An electromagnet lifts a pump rotor by a steel thrust disc. Design its body, which also houses the lower safety bearings. Heights run down from a shoulder in the column.

- Column: 124 mm bore below the shoulder; six M4 threads in it on a 113 mm circle. Midway between them, six lead channels, 12 mm wide, reach radius 58 mm and must stay open.
- Disc: 82 mm diameter, top face at 28.6 mm; gap 0.4 mm. Its 30 mm hub rises inside the body.
- Bearing pair: 42 mm outside, from 0.5 to 18.5 mm, under a plate with six M3 on a 54 mm circle.
- Coil: 54.6 x 73.4 mm, 13 mm high, leads out sideways.
- Attached below: an opposing magnet, six M4 on a 94.4 mm circle. Above: a sensor board, three M3 on 84 mm.
- Load: 108 N, by magnet or bearings.
- Vacuum, nitrogen. 1,500 a year.

One body does both jobs, so the gap to the disc and the height of the bearings are cut from the same top face. It is 28.2 mm high, which leaves the 0.4 mm gap.

The field hardly changes as a round disc turns, so solid mild steel serves, nickel plated against rust. The inner pole, radius 18 to 27 mm, and the part of the outer pole above the disc, 37 to 41 mm, make 2,250 mm². Lifting 108 N takes about 0.35 T there, far from saturation.

The coil groove is 10 mm wide and 14 mm deep, so the coil sits 1 mm behind the pole face. A 4 mm side hole lets its leads out.

The bearing pocket is 42 mm wide, 18.5 mm deep. Its seat runs true to the 123.88 mm rim that centres the yoke, as both are turned in one chucking. Six notches, 16 mm wide, in the 8 mm flange leave the lead channels open.

The model, in build123d:

```python
"""Upper yoke. z runs up from the pole face at 0 to the top face at 28.2, which meets the column's shoulder."""

from math import cos, dist, radians, sin, tan
from build123d import *

UP = (0, 0, 1)
DOWN = (0, 0, -1)
UNDER = (Align.CENTER, Align.CENTER, Align.MAX)
G14 = 13.16  # G1/4 pipe thread
THREADS = {3: (0.5, 2.5), 4: (0.7, 3.3), 5: (0.8, 4.2), 6: (1, 5), 8: (1.25, 6.8), 12: (1.25, 10.8), G14: (1.337, 11.8), 14: (1.5, 12.5)}  # pitch, core


def polar(r, angle, z=0):
    return (round(r * cos(radians(angle)), 12), round(r * sin(radians(angle)), 12), z)


def circle_of(n, r, z, start=0):
    return [polar(r, start + 360 * k / n, z) for k in range(n)]


def section(*corners, edge=0.4, datum=0):
    """Half section (r, z), anticlockwise. Square outside corners are broken by edge, or by a corner's third number."""
    points = []
    for a, b, c in zip(corners[-1:] + corners[:-1], corners, corners[1:] + corners[:1]):
        ways = [((p[0] - b[0]) / dist(p[:2], b[:2]), (p[1] - b[1]) / dist(p[:2], b[:2])) for p in (a, c)]
        square = b[0] > 0 and ways[0][1] * ways[1][0] - ways[0][0] * ways[1][1] > 0.99
        size = b[2] if len(b) > 2 else edge * square
        points += [(round(b[0] + size * u, 3), round(b[1] + size * v - datum, 3)) for u, v in ways[:2 if size else 1]]
    return points


def ring(inner, outer, height, edge=0.4):
    return section((inner, 0), (outer, 0), (outer, height), (inner, height), edge=edge)


def holes(places, along, d, depth, **more):
    return {"holes": places, "along": along, "d": d, "depth": depth, **more}


def tapped(places, along, size, length):
    pitch, core = THREADS[size]
    return holes(places, along, core, length + 3 * pitch, tap=size, tap_depth=length, pitch=pitch)


MAGNET_GAP = 0.4
SLIP = 0.06
SHIM = 0.5  # room for a ring between the bearings and their plate, picked to the pair's true width so that the outer rings are clamped
COLUMN_R = 62
SHAFT_R = 18
DISC_T = 8
YOKE_R = 52
YOKE_H = 20
COIL_IN, COIL_OUT, COIL_H = 27, 37, 14
LOW_BEARING = (12.5, 21, 9)
Z_DISC = 129.4
Z_YOKE_TOP = 166
Z_TOP_YOKE = Z_DISC + DISC_T + MAGNET_GAP
Z_PAIR_TOP = Z_YOKE_TOP - SHIM
Z_PAIR = Z_PAIR_TOP - 2 * LOW_BEARING[2]
YOKE_FLANGE = 8
POST_R = 42
LEADS = {"upper magnet": 0, "motor": 60, "lower magnet": 120, "upper sensor": 180, "upper coil": 230, "lower coil": 250, "lower sensor": 300, "thermistor": 240}  # angles
END_SCREWS = (6, 56.5)
YOKE_SCREWS = (6, 47.2)
LOW_RETAINER = (6, 27)
YOKE_TOP, LEAD_Z = Z_YOKE_TOP - Z_TOP_YOKE, 8
TOP_YOKE = section((SHAFT_R, 0), (YOKE_R, 0), (YOKE_R, YOKE_TOP - YOKE_FLANGE), (COLUMN_R - SLIP, YOKE_TOP - YOKE_FLANGE), (COLUMN_R - SLIP, YOKE_TOP),
                   (LOW_BEARING[1], YOKE_TOP), (LOW_BEARING[1], Z_PAIR - Z_TOP_YOKE), (SHAFT_R, Z_PAIR - Z_TOP_YOKE))
TOP_YOKE_HOLES = [holes(circle_of(*END_SCREWS, YOKE_TOP, 30), DOWN, 4.5, YOKE_FLANGE + 1), tapped(circle_of(*YOKE_SCREWS, 0, 30), UP, 4, 8),
                  tapped(circle_of(3, POST_R, YOKE_TOP) + circle_of(*LOW_RETAINER, YOKE_TOP, 30), DOWN, 3, 6)]
LEAD_HOLES = {name: holes([polar(YOKE_R, LEADS[name], z)], polar(-1, LEADS[name]), 4, 17) for name, z in (("upper coil", LEAD_Z), ("lower coil", YOKE_H - LEAD_Z))}


def rounded(left, right, bottom, top, r, inset=0):
    return [(left + inset, bottom + inset, r), (right - inset, bottom + inset, r), (right - inset, top - inset, r), (left + inset, top - inset, r)]


def turned_by(corners, angle, side=1):
    c, s = cos(radians(angle)), sin(radians(angle))
    return [(x * c - side * y * s, x * s + side * y * c, *r) for x, y, *r in corners][::side]


WIRE_NOTCHES = [turned_by(rounded(YOKE_R, 72, -8, 8, 3.5), a) for a in range(0, 360, 60)]


def revolved(points, mode=Mode.ADD):
    with BuildSketch(Plane.XZ) as sketch:
        Polygon(*points, align=None)
    revolve(sketch.sketch, Axis.Z, mode=mode)


def outlines(shapes, plane=Plane.XY):
    """Faces from lists of corners (x, y, radius)."""
    with BuildSketch(plane) as sketch:
        for corners in shapes:
            with BuildLine():
                FilletPolyline(*[p[:2] for p in corners], radius=corners[0][2], close=True)
            make_face()
    return sketch.sketch


def drill(*patterns):
    for h in patterns:
        r, depth = h["d"] / 2, h["depth"]
        steps = [h["counterbore"]] if "counterbore" in h else []
        steps += [(h["tap"], h["tap_depth"])] if "tap" in h else []
        with BuildPart(mode=Mode.PRIVATE) as cutter:
            revolved([(0, -depth - (r / tan(radians(h.get("angle", 140) / 2)) if r < 13 else 0)), (r, -depth), (r, 0), (0, 0)])
            for d, length in steps:
                Cylinder(d / 2, length, align=UNDER)
            if "countersink" in h:
                Cone(0, h["countersink"] / 2, h["countersink"] / 2, align=UNDER)
        with Locations(*[Plane(p, z_dir=-Vector(h["along"])) for p in h["holes"]]):
            add(cutter.part, mode=Mode.SUBTRACT)


with BuildPart() as yoke:
    revolved(TOP_YOKE)
    revolved(ring(COIL_IN, COIL_OUT, COIL_H, edge=0), Mode.SUBTRACT)
    extrude(outlines(WIRE_NOTCHES, Plane.XY.offset(YOKE_TOP)), YOKE_FLANGE, dir=DOWN, mode=Mode.SUBTRACT)
    drill(*TOP_YOKE_HOLES, LEAD_HOLES["upper coil"])

result = yoke.part
```
